This part joins a front caster to the two pivoting eyes of a bogie. Datum: the middle of the pedestal that carries the pivot, seen from above.

- Eyes: feet 38 long and 16 wide, centred 22.1 inboard and 22.1 outboard, each with two M6 threads from below, 24 apart lengthwise.
- Caster: centred 106 ahead and 101 inboard. Its plate has four 6.6 holes on a 48 mm square and is screwed on from below; the wheel trails 15 mm.
- The caster's plate lies 10 mm below the eyes' feet.
- The pedestal, 40 long and 26 wide, stands between the eyes. The part tilts round it by up to 4.5 degrees.
- Worst load at the caster: 550 N upward, in a hard stop. Only the outboard eye resists tilting; the inboard one turns freely.
- Each robot has a left and a right bogie; 2,000 parts a year, preferably of one kind.

The 10 mm between the caster's plate and the eyes' feet is exactly one plate thickness, so a flat part does the job. I laser-cut it from 10 mm S355 and drill it in a jig.

It forks round the pedestal. The tines are 26 wide and stand 28.2 apart, which leaves 1.1 on each side of the pedestal, and the root of the fork keeps 7 mm in front for the tilt.

The load lies well inboard, so the inboard eye pulls down with 550 × 123 / 44.2 = 1,530 N, 27 mm behind the fork's root. The outboard tine resists that and the caster, 64 mm ahead: (1,530 × 27 + 550 × 64) / 433 = 177 MPa, against a yield of 355. The bridge between the tines is worse off, for the same forces twist it. It is 26 by 10 at its narrowest, with its middle 40 mm ahead of the pivot: (1,530 × 40 + 550 × 51) / (0.26 × 26 × 10²) = 132 MPa in shear, against 355 / √3 = 205. It holds, with a margin of about 1.5.

The caster's M6 threads go right through, and the other four holes are plain. Turned over, the same piece therefore fits the other side. Corners are rounded to 4 mm, and the part is tumbled and zinc-plated.

The part in CadQuery (millimetres):

```python
"""Caster arm. The origin is the robot's middle, with -x ahead and +y outboard; the brief's datum, the pedestal's middle, lies at x = -76, y = 152. z = 0 is the underside, on the caster's plate."""

import cadquery as cq

BOTH = (-1, 1)  # left and right in y, front and rear in x
CLEAR = {3: 3.4, 4: 4.5, 5: 5.5, 6: 6.6, 8: 9.0}


def pair(x, y):
    return [(x, s * y) for s in BOTH]


def four(x, y):
    return pair(-x, y) + pair(x, y)


FRONT_CASTERS = pair(-182, 51)
CASTER_HOLES = 48
ROCKER_X = -76
ROCKER_T = 16
NOSE_W = 38
NOSE_SCREW_X = 12
PEDESTAL_Y = 152
PEDESTAL = (40, 26)
NOSE_GAP = 1.1  # a bush's flange and its play
ROCKER_Y, LUG_Y = [PEDESTAL_Y - s * ((PEDESTAL[1] + ROCKER_T) / 2 + NOSE_GAP) for s in BOTH]
CASTER_ARM_T = 10
FORK_W = 26
FORK_PLAY = 7

CASTER_PLATE_HOLES = four(CASTER_HOLES / 2, CASTER_HOLES / 2)
FRONT_CASTER_SCREWS = [(x + u, y + v) for x, y in FRONT_CASTERS for u, v in CASTER_PLATE_HOLES]
NOSE_SCREWS = [(ROCKER_X + k * NOSE_SCREW_X, s * y) for s in BOTH for y in (LUG_Y, ROCKER_Y) for k in BOTH]


def caster_arm_outline():
    """The right one, which carries the caster and forks round the pedestal to the two eyes, the rocker's outboard and the lug's inboard; the left one is the same piece turned over."""
    (x, y), half = FRONT_CASTERS[1], CASTER_HOLES / 2 + 7
    root, rear = ROCKER_X - PEDESTAL[0] / 2 - FORK_PLAY, ROCKER_X + NOSE_W / 2
    inner, outer = LUG_Y + ROCKER_T / 2, ROCKER_Y - ROCKER_T / 2
    fork = [(rear, inner - FORK_W), (rear, inner), (root, inner), (root, outer), (rear, outer), (rear, outer + FORK_W), (root - FORK_W, outer + FORK_W), (root - FORK_W, outer - 6)]
    return [(x - half, y - half), (x + half, y - half), (root + 8, inner - FORK_W), *fork, (x + 12, y + half), (x - half, y + half)]


arm = (
    cq.Workplane("XY")
    .polyline(caster_arm_outline())
    .close()
    .extrude(CASTER_ARM_T)
    .edges("|Z")
    .fillet(4)
    .faces(">Z")
    .workplane(origin=(0, 0, 0))
    .pushPoints(FRONT_CASTER_SCREWS[4:])
    .hole(6)  # tapped M6, drawn at the thread's outer diameter
    .faces(">Z")
    .workplane(origin=(0, 0, 0))
    .pushPoints(NOSE_SCREWS[4:])
    .hole(CLEAR[6])
)

result = arm
```
